- Protects the front of a tracked mower 938 mm wide, lets brush slide off at the sides, and anchors the actuator of a dozer blade.
- Datum: middle of the flat mounting face on the frame.
- Four M10 bolts pass from the front at x ±212 and ±257, all at mid-height.
- The actuator's pin lies at x 0, 48 mm in front of the mounting face, in two lugs added to the bumper.
- Actuator load: 3,000 N, forward and 24° to 52° downward.
- The legs of a basket frame, with their bolt heads, reach out to x ±338, from 25 to 45 mm behind the mounting face.
- Knocks from posts and trees; rain.
- Yearly need: 300.

One bent tube gives the beam and both swept ends without a joint. It is S235, 40 mm high, 20 mm deep, with a 2 mm wall.

The straight part runs to x ±347, just past the basket legs. The ends then turn back through 75° on a 70 mm centreline radius, 3.5 times the tube's depth. Overall width is 869 mm, inside the machine's 938.

Pulled at 24°, with the bolt pairs holding its ends, the 424 mm middle span sees 145 N m forward and 65 N m downward at the inner bolts. Across the holes that is about 200 MPa against 235: enough, with little to spare, so a pull test is due.

The bolt holes are 16 mm, to take crush sleeves. Without them the bolts would flatten the tube.

CAD program (CadQuery, mm):

```python
"""Bumper.

The origin is the middle of the tube, 10 mm in front of the mounting face. y runs rearward and z up."""

import math
import cadquery as cq

TUBE_WALL, TUBE_R = 2, 3
SLEEVE_D = 16
BUMPER_D, BUMPER_H, BUMPER_HALF, BUMPER_R, BUMPER_SWEEP, BUMPER_TIP = 20, 40, 347, 70, 75, 40
BUMPER_BOLTS = (-257, -212, 212, 257)
Z = cq.Vector(0, 0, 1)


def polar(r, angle):
    return r * math.cos(math.radians(angle)), r * math.sin(math.radians(angle))


def rounded_rect(w, h, r):
    return cq.Sketch().rect(w, h).vertices().fillet(r).reset()


BUMPER_KNEE = cq.Vector(BUMPER_HALF, BUMPER_R) + cq.Vector(*polar(BUMPER_R, BUMPER_SWEEP - 90))
BUMPER_END = BUMPER_KNEE + cq.Vector(*polar(BUMPER_TIP, BUMPER_SWEEP))

knee, tip = BUMPER_KNEE, BUMPER_END
path = (
    cq.Workplane("XY")
    .moveTo(-tip.x, tip.y)
    .lineTo(-knee.x, knee.y)
    .tangentArcPoint((-BUMPER_HALF, 0), relative=False)
    .lineTo(BUMPER_HALF, 0)
    .tangentArcPoint((knee.x, knee.y), relative=False)
    .lineTo(tip.x, tip.y)
    .wire()
)
end = cq.Plane(origin=(-tip.x, tip.y, 0), xDir=Z, normal=(*polar(1, -BUMPER_SWEEP), 0))

outer = cq.Workplane(end).placeSketch(rounded_rect(BUMPER_H, BUMPER_D, TUBE_R)).sweep(path)
inner = (
    cq.Workplane(end)
    .placeSketch(rounded_rect(BUMPER_H - 2 * TUBE_WALL, BUMPER_D - 2 * TUBE_WALL, TUBE_R - TUBE_WALL))
    .sweep(path)
)
holes = (
    cq.Workplane("XZ")
    .pushPoints([(x, 0) for x in BUMPER_BOLTS])
    .circle(SLEEVE_D / 2)
    .extrude(BUMPER_D, both=True)
)
bumper = outer.cut(inner).cut(holes)

result = bumper
```
